Two planetary stages in line drive the screw of a 10 mm actuator. This part is their fixed internal gear and a section of the outer housing. Positions run rearward from its front end face.

- Each stage gives 4.25:1 from a 12-tooth sun.
- Planets: three a stage, 13 teeth, module 0.2, 20°, profile shift +0.25, on a radius of 2.6 mm. They lie at 6.35 to 8.35 mm and 9.7 to 11.7 mm, and enter from the rear.
- Planet discs of 7.2 mm and washers of 7.4 mm turn beside them.
- Front neighbour: stainless, with an 8.97 mm spigot that enters 5.1 mm.
- Rear neighbour: stainless, with an 8.97 mm spigot that enters 1.0 mm. The two shoulders stand 13 mm apart.
- Both joints are permanent.
- Tooth force: 3.7 N a planet at the peak.
- Outside diameter: 10 mm at most.
- Quantity: 3,000 a year.

The ratio fixes the tooth count: 12 × (4.25 - 1) = 39. The planets agree, since 13 + 2 × 2.6 / 0.2 is also 39. One toothed length, from 5.3 to 11.9 mm, serves both stages.

The tips stand on 7.6 mm, which clears the washers by 0.1 mm all round. The tooth spaces reach 8.4 mm. Both spigot seats are bored to 9 mm, wider than the spaces, so a broach can pass straight through after turning. This leaves walls of 0.5 mm at the seats and 0.8 mm behind the teeth.

The neighbours are stainless and the joints permanent, so the ring is 304 and can be welded at both ends. It stays soft: 3.7 N on about 1.4 mm of full tooth width is 2.6 N/mm, on hollow flanks that spread the contact. A 0.45 mm lead-in at the rear helps the planets find their spaces.

The part in build123d (millimetres):

```python
"""Ring gear."""

import math
from build123d import *

BODY_D = 10
TUBE_L = 26.3
GUIDE_FLANGE_L = 0.7
RING_L = 13
SEAM = 0.05  # edge break on both sides of each seam
JOINT_D = 9
MODULE, PRESSURE_ANGLE, BACKLASH = 0.2, 20, 0.012
RING_TEETH = 39
PLANET_SHIFT = 0.25
RING_TIP_D = 7.6
PLANET_L = 2
GEAR_GAP = 0.05
RING_LEAD_IN = 0.45
CARRIER_L = 1
WASHER_T = 0.2
GEAR_SPIGOT_L = 1
RING_AT = TUBE_L + GUIDE_FLANGE_L
FRONT_BELL_AT = RING_AT + RING_L - GEAR_SPIGOT_L
STAGE_L = CARRIER_L + PLANET_L + WASHER_T + 3 * GEAR_GAP
FIRST_CARRIER_AT = FRONT_BELL_AT - STAGE_L
OUTPUT_CARRIER_AT = FIRST_CARRIER_AT - STAGE_L
RING_MOUTH_L = OUTPUT_CARRIER_AT - RING_AT
RING_SEAT_L = GEAR_SPIGOT_L + 0.1
RING_OUTSIDE = [(BODY_D, RING_L, SEAM, SEAM)]
RING_INSIDE = [(JOINT_D, RING_MOUTH_L, 0.15, 0), (RING_TIP_D, RING_L - RING_MOUTH_L - RING_SEAT_L, 0, RING_LEAD_IN), (JOINT_D, RING_SEAT_L, 0, 0.15)]


def contour(steps, bore=False):
    """The corners (diameter, z) along a table of steps. A chamfer narrows a shaft and widens a bore."""
    corners, z, way = [], 0, 2 if bore else -2
    for d, length, front, rear in steps:
        corners += [(d + way * front, z), (d, z + front)] if front else [(d, z)]
        z += length
        corners += [(d, z - rear), (d + way * rear, z)] if rear else [(d, z)]
    return [b for a, b in zip([None] + corners, corners) if not a or math.dist(a, b) > 1e-6]


def half_section(outside, inside=()):
    """What is revolved about z to give a turned piece."""
    outer = contour(outside)
    inner = contour(inside, bore=True) or [(0, 0), (0, outer[-1][1])]
    with BuildSketch(Plane.XZ) as section:
        with BuildLine():
            Polyline(*[(d / 2, z) for d, z in outer + inner[::-1]], close=True)
        make_face()
    return section.sketch


def polar(r, angle):
    return r * math.cos(math.radians(angle)), r * math.sin(math.radians(angle))


def flank(teeth, shift, thinner, root_r, tip_r):
    """One involute flank from root to tip, as (radius, degrees off the tooth's middle)."""
    alpha = math.radians(PRESSURE_ANGLE)
    base_r = MODULE * teeth / 2 * math.cos(alpha)
    half = (math.pi / 2 + 2 * shift * math.tan(alpha) - thinner / MODULE) / teeth + math.tan(alpha) - alpha
    first, last = (math.sqrt(max((r / base_r) ** 2 - 1, 0)) for r in (root_r, tip_r))
    rolls = [first + (last - first) * k / 4 for k in range(5)]
    return [(base_r * math.hypot(1, roll), math.degrees(half - roll + math.atan(roll))) for roll in rolls]


def toothed(teeth, side, root_r):
    """A gear's outline with a tooth on +x."""
    pitch, (foot_r, foot), (tip_r, tip) = 360 / teeth, side[0], side[-1]
    with BuildSketch() as outline:
        with BuildLine():
            for middle in (k * pitch for k in range(teeth)):
                for way in (-1, 1):
                    Spline(*[polar(r, middle + way * off) for r, off in side])
                    if foot_r > root_r + 0.001:
                        Line(polar(root_r, middle + way * foot), polar(foot_r, middle + way * foot))
                ThreePointArc(polar(tip_r, middle - tip), polar(tip_r, middle), polar(tip_r, middle + tip))
                ThreePointArc(polar(root_r, middle + foot), polar(root_r, middle + pitch / 2), polar(root_r, middle + pitch - foot))
        make_face()
    return outline.sketch


RING_GAP_FLANK = flank(RING_TEETH, PLANET_SHIFT, -BACKLASH, RING_TIP_D / 2, MODULE * (RING_TEETH / 2 + PLANET_SHIFT + 1.25))

with BuildPart() as ring:
    revolve(half_section(RING_OUTSIDE, RING_INSIDE), Axis.Z)
    extrude(toothed(RING_TEETH, RING_GAP_FLANK, RING_TIP_D / 2 - 0.1), RING_L, (0, 0, 1), mode=Mode.SUBTRACT)

result = ring.part
```
